- Give an M8 bolt or stud a solid thread in a thin-walled square tube of a welded steel frame.
- Tube: 30 x 30, walls 2 or 3 thick, drilled 14 right through from top to bottom.
- The clamped part lies on the tube's top face and has a 9 mm hole.
- Bolts and studs reach 13 to 16 mm below that face, and the bolts are tightened to about 15 kN.
- The tube must not be crushed, and no water may enter it through the thread.
- Used outdoors, close to the ground.
- Needed: 1,350 a year, nine to a machine.

A rivet nut would hang the bolt on a 2 mm wall. A plug through the whole tube carries it on solid steel and ties both walls together.

I turn it from S235 bar, which welds to the tube without trouble. At 13.8 mm diameter it drops into the 14 mm holes, and at 30 mm long it ends flush with both faces for welding. Under a 9 mm hole its top face offers 86 mm², so 15 kN presses it with 174 MPa, below yield even without help from the tube wall.

The M8 thread is 18 mm deep, 2 more than the longest stud. Its core hole stops 7 mm short of the bottom, which keeps water out. The thread is cut after welding, so that heat can't distort it.

The part in CadQuery (millimetres):

```python
"""Tube boss."""

import cadquery as cq

PITCH = {3: 0.5, 4: 0.7, 5: 0.8, 6: 1, 8: 1.25, 10: 1.5, 12: 1.75, 16: 2}
TUBE = 30
BOSS_D = 13.8
BOSS_THREAD = 18
THREAD_D = 8

boss = (
    cq.Workplane("XY")
    .circle(BOSS_D / 2)
    .extrude(-TUBE)
    .faces(">Z")
    .workplane()
    .hole(THREAD_D, BOSS_THREAD)
    .faces(">Z")
    .workplane()
    .hole(THREAD_D - PITCH[THREAD_D], BOSS_THREAD + 4 * PITCH[THREAD_D])
)

result = boss
```
